Close the end of a 6 mm air cylinder at 0.7 MPa, and offer a second air connection there. Each actuator has two such ends, so 4,000 a year.

Depths count from the housing's end face, on the cylinder's axis. The housing has an M8 × 0.5 thread 3 mm deep, a shoulder at 3.8 mm, and then a 6.5 mm bore to 6.4 mm. A 5 × 0.8 O-ring seals in that bore. The piston comes to 6.1 mm. A 1 mm air drilling enters from the side, centred at 5.8 mm, and must not be shut off.

The connection is M3 × 0.5. When unused, an M3 × 3 set screw closes it over a rubber disc 2.2 mm across and 2 mm thick. Nothing may stand out from the end face, and a fitter must be able to unscrew the cover for a seal change.

The pressure pushes with only 0.7 × 33 mm² = 23 N, so three full turns of the M8 × 0.5 thread are plenty. The cover is turned complete from 6061-T6 bar in one chucking and anodised.

It screws down to a shoulder 3.7 mm behind its face, which sets that face 0.1 mm below the housing's end. The 6.44 mm spigot carries the O-ring in a groove 5.2 mm across; the 0.65 mm left to the bore squeezes the 0.8 mm cord by about a fifth. The spigot ends 5.6 mm into the housing, so 0.7 mm of the air drilling stays open and the piston keeps 0.5 mm of clearance.

The M3 port has a flat floor 4.7 mm down for the rubber disc, with a 1 mm hole on to the cylinder. Two 1.1 mm holes, 5.2 mm apart, take a pin spanner, so no hexagon stands out.

The model, in CadQuery:

```python
"""End cover. z = 0 is its outer face, 0.1 mm below the housing's end face; the cylinder lies toward -z."""

from math import radians, tan
import cadquery as cq

M3 = (3, 0.5)
COVER_THREAD = (8, 0.5)  # short: its three full turns bear 2 kN, and the air pushes with 23 N
DRILL_POINT = 140
EDGE = 0.2
THREAD_EDGE = 0.1
PASSAGE_D = 1
END_SHOULDER = 3.8
SEAT_D = 6.5
COVER_SINK, COVER_EDGE = 0.1, 0.35
COVER_L, COVER_THREAD_L, COVER_NECK_D = 5.5, 2.4, 7.3
COVER_SHOULDER = END_SHOULDER - COVER_SINK
SPIGOT_D = SEAT_D - 0.06
ORING_AT, ORING_GROOVE_W, ORING_GROOVE_D = 4, 1.1, 5.2
END_PORT_DEPTH = 3.9  # M3 x 0.5 air port
PIN_HOLE_D, PIN_HOLE_PITCH, PIN_HOLE_DEPTH = 1.1, 5.2, 1.2  # for a pin spanner


def core_d(thread):
    return thread[0] - thread[1]


def drilled_depth(thread, depth):
    """A tap needs 1.5 pitches of hole under its tip."""
    return depth + 1.5 * thread[1] + 0.05


def point_length(d, angle=DRILL_POINT):
    return d / 2 / tan(radians(angle / 2))


def turned(outline):
    """Revolves a half section of (radius, z) points about z."""
    return cq.Workplane("XZ").polyline(outline).close().revolve(360, (0, 0, 0), (0, 1, 0))


r, neck, spigot = COVER_THREAD[0] / 2, COVER_NECK_D / 2, SPIGOT_D / 2
port, core = M3[0] / 2, core_d(M3) / 2
port_bottom = -drilled_depth(M3, END_PORT_DEPTH)

cover = turned([
    (port + THREAD_EDGE, 0), (r - COVER_EDGE, 0), (r, -COVER_EDGE), (r, -COVER_THREAD_L + r - neck), (neck, -COVER_THREAD_L),
    (neck, -COVER_SHOULDER), (spigot, -COVER_SHOULDER), (spigot, -ORING_AT),
    (ORING_GROOVE_D / 2, -ORING_AT), (ORING_GROOVE_D / 2, -ORING_AT - ORING_GROOVE_W), (spigot, -ORING_AT - ORING_GROOVE_W),
    (spigot, EDGE - COVER_L), (spigot - EDGE, -COVER_L), (PASSAGE_D / 2, -COVER_L),
    # passage and flat-bottomed air port
    (PASSAGE_D / 2, port_bottom), (core, port_bottom), (core, -END_PORT_DEPTH),
    (port, -END_PORT_DEPTH), (port, -THREAD_EDGE),
])

pin_hole = turned([
    (0, 0), (PIN_HOLE_D / 2, 0), (PIN_HOLE_D / 2, -PIN_HOLE_DEPTH),
    (0, -PIN_HOLE_DEPTH - point_length(PIN_HOLE_D)),
])
for x in (-PIN_HOLE_PITCH / 2, PIN_HOLE_PITCH / 2):
    cover = cover.cut(pin_hole.translate((x, 0, 0)))

result = cover
```
